Background: a construction-kit chassis uses one small part in two places on its cross axles. It fills the last of the space beside a wheel hub, and it closes the ends of a tie axle.

- The axle is cross-shaped, 4.7 mm over ribs 1.8 mm thick.
- Beside the hub, the free space along the axle is 4.1 mm.
- On the tie axle, 4.0 mm of axle stands out beyond an eye. The eye's hole has a recess 6.2 mm across, and the part must not sink into it.
- It must stay where it is put on the tie axle, against light sideways pushes, and turn with its axle.
- Builders fit it by hand from either side and reuse it many times.
- The kits take 60,000 a year, for dry indoor use.

Both places allow 4 mm, so that is the length. Flanges 7.2 mm across at both ends bear on the rim of the 6.2 mm recess and cannot enter it. Between them the waist is 6.6 mm, leaving a 0.9 mm wall over the bore.

A bore that is simply tight would wear loose with rebuilding. This one is cross-shaped with 0.1 mm of play, so it keys the axle. Two facing jaws press on the tips of one pair of ribs, 0.1 mm tight. A slit 1.3 mm wide from end to end lets the ring open as they pass. I estimate that it slides at about 4 N: enough for light pushes, and easy for fingers. That is to be tested.

The jaws have ramps and the bore has a lead-in at both ends, so either side may go on first.

Acetal gives the spring. The bush is injection moulded, parted along its axis, with a core slide from each end.

The model, in CadQuery:

```python
"""Half bush."""

import cadquery as cq

PITCH = 8
SHANK_D = 4.7  # pins and axles run in a hole with 0.2 of play
LEAD_IN = 0.3
SLOT_W = 1.3
AXLE_RIB = 1.8
AXLE_ROOT_R = 0.3
BORE_MOUTH_D = SHANK_D + 2 * LEAD_IN
BORE_PLAY = 0.1  # everywhere but at the jaws
GRIP = 0.1  # tight between the jaws
GRIP_RAMP = 0.6
BUSH_D = 7.2
BUSH_WAIST = 6.6  # leaves a wall of 0.9 over the bore
BUSH_FLANGE = 1
HALF_BUSH_L = PITCH / 2


def cross_section(depth, play=0):
    """The standard cross axle's section, or a bore that is so much larger."""
    rib = AXLE_RIB + play
    cross = cq.Workplane("XY").rect(PITCH, rib).extrude(depth)
    cross = cross.union(cq.Workplane("XY").rect(rib, PITCH).extrude(depth))
    roots = cq.selectors.BoxSelector((-rib, -rib, -1), (rib, rib, depth + 1))
    cross = cross.edges("|Z").edges(roots).fillet(AXLE_ROOT_R - play / 2)
    return cross.intersect(cq.Workplane("XY").circle((SHANK_D + play) / 2).extrude(depth))


def cross_bore(depth, grip, jaw_length):
    """A bore for a cross axle, from z = 0 up, with a lead-in where the axle enters. Its two jaws face each other along x, and are ramped at their ends."""
    tight, clear = (SHANK_D - grip) / 2, SHANK_D / 2 + BORE_PLAY
    jaws = (
        cq.Workplane("XZ")
        .polyline([(clear, 0), (clear, jaw_length), (tight, jaw_length - GRIP_RAMP), (tight, GRIP_RAMP)])
        .close()
        .revolve(360, (0, 0, 0), (0, 1, 0))
        .intersect(cq.Workplane("XY").rect(PITCH, AXLE_RIB + 2 * LEAD_IN).extrude(jaw_length))
    )
    mouth = (
        cq.Workplane("XZ")
        .polyline([(0, 0), (BORE_MOUTH_D / 2, 0), (AXLE_RIB / 2, 2 * LEAD_IN), (0, 2 * LEAD_IN)])
        .close()
        .revolve(360, (0, 0, 0), (0, 1, 0))
    )
    return (
        cross_section(depth, BORE_PLAY)
        .cut(jaws)
        .union(mouth)
        .union(mouth.mirror("XY", (0, 0, depth / 2)))
    )


length = HALF_BUSH_L

bore = cross_bore(length, GRIP, length)
end, flange, flank = length / 2, length / 2 - BUSH_FLANGE, (BUSH_D - BUSH_WAIST) / 2
half = [(end, 0), (end, BUSH_D / 2), (flange, BUSH_D / 2), (flange - flank, BUSH_WAIST / 2)]

result = (
    cq.Workplane("XY")
    .polyline(half + [(-x, y) for x, y in reversed(half)])
    .close()
    .revolve(360, (0, 0, 0), (1, 0, 0))
    # the bore's z turns to x, and its jaws to y
    .cut(bore.rotate((0, 0, 0), (1, 1, 1), 120).translate((-end, 0, 0)))
    # the slit faces down
    .cut(cq.Workplane("XY").rect(length, SLOT_W).extrude(-BUSH_D / 2))
)
```
